A reversing valve with all its ports underneath needs a block that links it to four hoses: feed, return and two to a motor. Oil runs at 60 L/min and up to 200 bar. 150 a year, mounted outdoors on a slurry tanker.

Datum is the centre of the valve's mounting face.
- Valve: 110 × 62 mm. Four 8 mm ports, each 13 mm from the centre, along the two main axes. O-rings round them need a flat face. Four 1/4-20 screws at 57 × 47 mm.
- Hoses: 3/4-16 studs with O-rings, ports to SAE J1926-1, 30 mm spot face. Leave room for a spanner on each.
- Behind: a steel bracket, 122 mm wide and 84 mm high, that can be drilled; nuts can be reached from its back.

One hose port in the middle of each edge gives every fitting its own side, with room for a spanner. Each drilling then runs straight in, 10 mm wide, and meets the 8 mm hole that comes down from the valve. No cross holes need plugs.

The spot face sets the thickness: 38 mm leaves 4 mm beyond its 30 mm on both sides. The drillings stop 11 mm from the centre, so neighbouring ones keep 8.5 mm of steel between them at 200 bar. The valve's 8 mm ports make the oil fast there, 1,000,000 / 50 mm² = 20 m/s, and some pressure is lost.

The block is 104 × 82 mm, inside the bracket's outline. Two 5/16 in screws at opposite corners hold it. They reach under the valve's edge, so their heads are sunk in 11 mm counterbores.

C45 steel is milled from bar, then stood on each edge for its port. It is painted black, except on the valve's face and the ports.

The part in CadQuery (millimetres):

```python
"""Valve base plate. The origin is the middle of its back; the valve's mounting face, the brief's datum, is at z = 38."""

from math import radians, tan
import cadquery as cq

D14 = 6.35
D34 = 19.05
TAP_DRILL = {D14: 5.1}
DRILLED_ON = 5
BASE_W, BASE_H, BASE_T = 104, 82, 38
BASE_SCREWS = ((-38, 32), (38, -32))
BASE_CLEAR = 8.5
BASE_CBORE = 13.5
BASE_CBORE_H = 11
PORT_THREAD, PORT_DRILL, PORT_SPOT_D, PORT_SPOT = 14.5, 17.5, 30, 0.5  # SAE J1926-1 port, 3/4-16
PORT_SEAT_D = 20.6
PORT_SEAT = 2.5
PORT_SEAT_ANGLE = 15
PORT_SEAT_END = PORT_SEAT_D - 2 * PORT_SEAT * tan(radians(PORT_SEAT_ANGLE))
DRILLING, DRILLING_END, OIL_HOLE, OIL_R = 10, 11, 8, 13
VALVE_SCREW_SPAN = (57, 47)
VALVE_TAP = 13

BASE_PORTS = {0: BASE_W / 2, 90: BASE_H / 2, 180: BASE_W / 2, 270: BASE_H / 2}  # feed, motor, motor, return


def base_port(angle):
    """The middle of a port's spot face."""
    turn = cq.Location((0, 0, 0), (0, 0, 1), angle)
    return turn * cq.Location((BASE_PORTS[angle] - PORT_SPOT, 0, BASE_T / 2), (0, 1, 0), 90)


def oil_port(depth):
    """Spot face, the O-ring's seat, thread, tap drill, and an oil way this deep."""
    drilled = PORT_THREAD + DRILLED_ON
    return (
        cq.Workplane("XZ")
        .polyline([
            (0, 1), (PORT_SPOT_D / 2, 1), (PORT_SPOT_D / 2, 0), (PORT_SEAT_D / 2, 0), (PORT_SEAT_END / 2, -PORT_SEAT), (D34 / 2, -PORT_SEAT - 0.1),
            (D34 / 2, -PORT_THREAD), (PORT_DRILL / 2, -PORT_THREAD), (PORT_DRILL / 2, -drilled), (DRILLING / 2, -drilled),
            (DRILLING / 2, -depth), (0, -depth - 0.18 * DRILLING)])
        .close()
        .revolve(360, (0, 0, 0), (0, 1, 0))
    )


base = cq.Workplane("XY").box(BASE_W, BASE_H, BASE_T, centered=(True, True, False))
for angle, reach in BASE_PORTS.items():
    port = oil_port(reach - PORT_SPOT - DRILLING_END)
    base = base.cut(port.val().moved(base_port(angle)))

base = (
    base.faces(">Z").workplane(origin=(0, 0, 0))
    .polarArray(OIL_R, 0, 360, 4)
    .hole(OIL_HOLE, BASE_T / 2)
    .rarray(*VALVE_SCREW_SPAN, 2, 2)
    .hole(D14, VALVE_TAP)
    .rarray(*VALVE_SCREW_SPAN, 2, 2)
    .hole(TAP_DRILL[D14], VALVE_TAP + DRILLED_ON)
    .pushPoints(BASE_SCREWS)
    .cboreHole(BASE_CLEAR, BASE_CBORE, BASE_CBORE_H)
)

result = base
```
